A pipeline plug needs an annular seal that lies clear of the wall while the plug travels, and swells against it when squeezed lengthwise.

- Pipe bore: 154.1 mm nominal, 157.5 mm at most. Guide rings of 150 mm run ahead of the seal, which must stay inside them.
- It sits on a 92 mm steel core between two flat faces 57 mm apart. The front one is 137 mm across, the rear one 136 mm.
- The rear face can advance by 22 mm at most.
- A garter ring, 124 mm mean diameter and 12 mm thick, lies flush in each end to stop extrusion.
- Setting force is 47 kN; the line then adds up to 186 kN, and 100 bar must be sealed.
- Oil or gas at 0 to 50 °C.
- Yearly need: 12.

Volume settles the size, since rubber barely compresses. Moulded at 140 mm outside, the packer grows to about 141.5 mm once it is stretched onto the core and nipped, which leaves about 4.2 mm to the guide rings' outline. With the garter rings in place, the packer fills the 154.1 mm bore after about 15 mm of squeeze and the 157.5 mm bore after 17.7 mm, inside the 22 mm available.

Nitrile suits oil and gas, but gas at 100 bar soaks into rubber as thick as this and can blister or split it when the pressure is let off. The compound must therefore be a grade made to resist rapid gas decompression. Many of these are as hard as 90 Shore A, with a modulus near 20 N/mm²; to squeeze 9,000 mm² of that by 15 mm takes about 66 kN, more than the 47 kN of setting force. So the grade must also be softer: at 75 Shore A, near 7 N/mm², even 17.7 mm takes only about 30 kN. A trial squeeze in a 157.5 mm tube must confirm this before the year's packers are moulded. With the line's 186 kN on top of the 47 kN of setting force, the stress in the rubber reaches 233,000 / 12,000 = 19.4 N/mm². The line's share alone, 186,000 / 12,000 = 15.5 N/mm², is above the 10 N/mm² it seals.

The bore is moulded at 90 mm, so it stretches onto the 92 mm core, and 0.4 mm of extra length at each end nips it between the faces. Grooves 12 mm wide and 12.4 mm deep, with round floors, hold the garter rings. The outer edges are rounded by 1.5 mm. The shape is the same from both ends, so a two-part compression mould can part at the middle.

The model, in CadQuery:

```python
"""Packer."""

import cadquery as cq

PACKER_D, PACKER_W, PACKER_BLEND = 140, 57, 1.5
PACKER_BORE, PACKER_NIP = 90, 0.4  # the packer is stretched onto its seat and nipped at each face
PACKER_CHAMFER = 2
GARTER_R, GARTER_D = 62, 12  # thicker than the 10.8 mm gap between the 136 mm rear face and the largest bore

bore_r, outer_r = PACKER_BORE / 2, PACKER_D / 2
bottom, top = -PACKER_NIP, PACKER_W + PACKER_NIP

packer = (
    cq.Workplane("XZ")
    .moveTo(bore_r, bottom + PACKER_CHAMFER)
    .lineTo(bore_r + PACKER_CHAMFER, bottom)
    .lineTo(outer_r - PACKER_BLEND, bottom)
    .tangentArcPoint((outer_r, bottom + PACKER_BLEND), relative=False)
    .lineTo(outer_r, top - PACKER_BLEND)
    .tangentArcPoint((outer_r - PACKER_BLEND, top), relative=False)
    .lineTo(bore_r + PACKER_CHAMFER, top)
    .lineTo(bore_r, top - PACKER_CHAMFER)
    .close()
    .revolve(360, (0, 0), (0, 1))
)

# seats of the garter springs
seats = (
    cq.Workplane("XZ")
    .pushPoints([(GARTER_R, 0), (GARTER_R, PACKER_W)])
    .slot2D(2 * GARTER_D, GARTER_D, 90)
    .revolve(360, (0, 0), (0, 1))
)

result = packer.cut(seats)
```
